Two door arms in a vacuum chamber are turned by one crank in room air, and this shaft joins them through a seal at each side. Measured from mid-length, 15 mm bushes sit at 40 to 55 mm each way, seals of 14.5 mm bore at 56 to 60 mm, and the arms at 71.5 to 90.5 mm. Each arm is a fork with a 12.7 mm gap, closed by two M5 screws that cross the axis at 76.25 and 85.75 mm. The crank's hub spans from 3.8 mm on the front side to 21.2 mm on the rear and drives through a 5 x 5 x 25 key, in line with those screws. It turns through 29° twice a minute, carrying 24 N m at the hub, half to each arm, with 215 N across each arm's tip. Seals are slid on over the ends. 400 are needed yearly.

The seals set the surface: 304 stainless, turned, then ground to 14.96 mm and passivated. There are no clip grooves, which would notch the shaft and could cut a seal.

The ends are milled to 12.66 mm squares for the forks. Their corners stay on the round, and the flats run out at R12 to give the seals a gentle ramp. The run-outs begin 65.9 mm from the middle, clear of the seal.

Twist is small. Over the 17 mm by which one side is longer, 12 N m gives 0.03°, so the arms stay level.

The keyseat is 3 mm deep, closed at both ends and centred under the hub. Cross holes of 5.5 mm pass the clamp screws; they make the squares the weakest section, to be checked in a fatigue test. The 4 mm centre holes run 14 mm deep into these cross holes, so they also vent trapped air.

The part in FreeCAD (millimetres):

```python
"""Shaft."""

import math

import FreeCAD as App
import Part
from FreeCAD import Vector

CLEAR = {3: 3.4, 4: 4.5, 5: 5.5, 6: 6.6}  # ISO 273 clearance holes
SHAFT_D, SHAFT_END, SHAFT_CHAMFER, SQUARE, SQUARE_Y = 15, 90.5, 1.2, 12.7, 71
RUN_OUT_R = 12  # the flats run out gently, as a lead-in for the seals
PLAY = 0.04
VENT_D, VENT_DEPTH, VENT_MOUTH = 4, 14, 5
KEY_W = 5
KEY_L = 25
KEY_SUNK = 3
ARM_Y = 71.5
CLAMP_YS = (4.75, 14.25)  # the clamp screws pass through the shaft
WEB_T = 7.6
KEY_Y = (KEY_L - WEB_T) / 2
SIDES = (-1, 1)


def keyseat_outline():
    r = KEY_W / 2
    end = (KEY_L + 0.2) / 2
    low, high = KEY_Y - end + r, KEY_Y + end - r
    return Part.Face(Part.Wire([
        Part.LineSegment(Vector(r, low, 0), Vector(r, high, 0)).toShape(),
        Part.Arc(Vector(r, high, 0), Vector(0, high + r, 0), Vector(-r, high, 0)).toShape(),
        Part.LineSegment(Vector(-r, high, 0), Vector(-r, low, 0)).toShape(),
        Part.Arc(Vector(-r, low, 0), Vector(0, low - r, 0), Vector(r, low, 0)).toShape(),
    ]))


def flat_cutter():
    """What one flat takes off the +x side of the +y end."""
    x = (SQUARE - PLAY) / 2
    top = SHAFT_END + 1
    a = Vector(x, SQUARE_Y, -SHAFT_D)
    b = Vector(x + RUN_OUT_R, SQUARE_Y - RUN_OUT_R, -SHAFT_D)
    c = Vector(x + RUN_OUT_R, top, -SHAFT_D)
    d = Vector(x, top, -SHAFT_D)
    k = RUN_OUT_R * math.sqrt(0.5)
    middle = Vector(x + RUN_OUT_R - k, SQUARE_Y - k, -SHAFT_D)
    outline = Part.Wire([
        Part.Arc(a, middle, b).toShape(),
        Part.LineSegment(b, c).toShape(),
        Part.LineSegment(c, d).toShape(),
        Part.LineSegment(d, a).toShape(),
    ])
    return Part.Face(outline).extrude(Vector(0, 0, 2 * SHAFT_D))


shaft = Part.makeCylinder((SHAFT_D - PLAY) / 2, 2 * SHAFT_END, Vector(0, -SHAFT_END, 0), Vector(0, 1, 0))
shaft = shaft.makeChamfer(SHAFT_CHAMFER, [e for e in shaft.Edges if isinstance(e.Curve, Part.Circle)])

# the squares
cutter = flat_cutter()
for end_angle in (0, 180):
    end_cutter = cutter.rotated(Vector(0, 0, 0), Vector(0, 0, 1), end_angle)
    for angle in (0, 90, 180, 270):
        shaft = shaft.cut(end_cutter.rotated(Vector(0, 0, 0), Vector(0, 1, 0), angle))

keyseat = keyseat_outline().translated(Vector(0, 0, SHAFT_D / 2))
shaft = shaft.cut(keyseat.extrude(Vector(0, 0, -KEY_SUNK)))

for s in SIDES:
    for y in CLAMP_YS:
        shaft = shaft.cut(Part.makeCylinder(CLEAR[5] / 2, 2 * SHAFT_D, Vector(0, s * (ARM_Y + y), -SHAFT_D)))

# centres, which also vent the cross holes
for s in SIDES:
    end, inward = Vector(0, s * SHAFT_END, 0), Vector(0, -s, 0)
    mouth_depth = VENT_MOUTH / 2 / math.tan(math.radians(60 / 2))
    shaft = shaft.cut(Part.makeCylinder(VENT_D / 2, VENT_DEPTH, end, inward))
    shaft = shaft.cut(Part.makeCone(VENT_MOUTH / 2, 0, mouth_depth, end, inward))

result = shaft.removeSplitter()
Part.show(result)
```
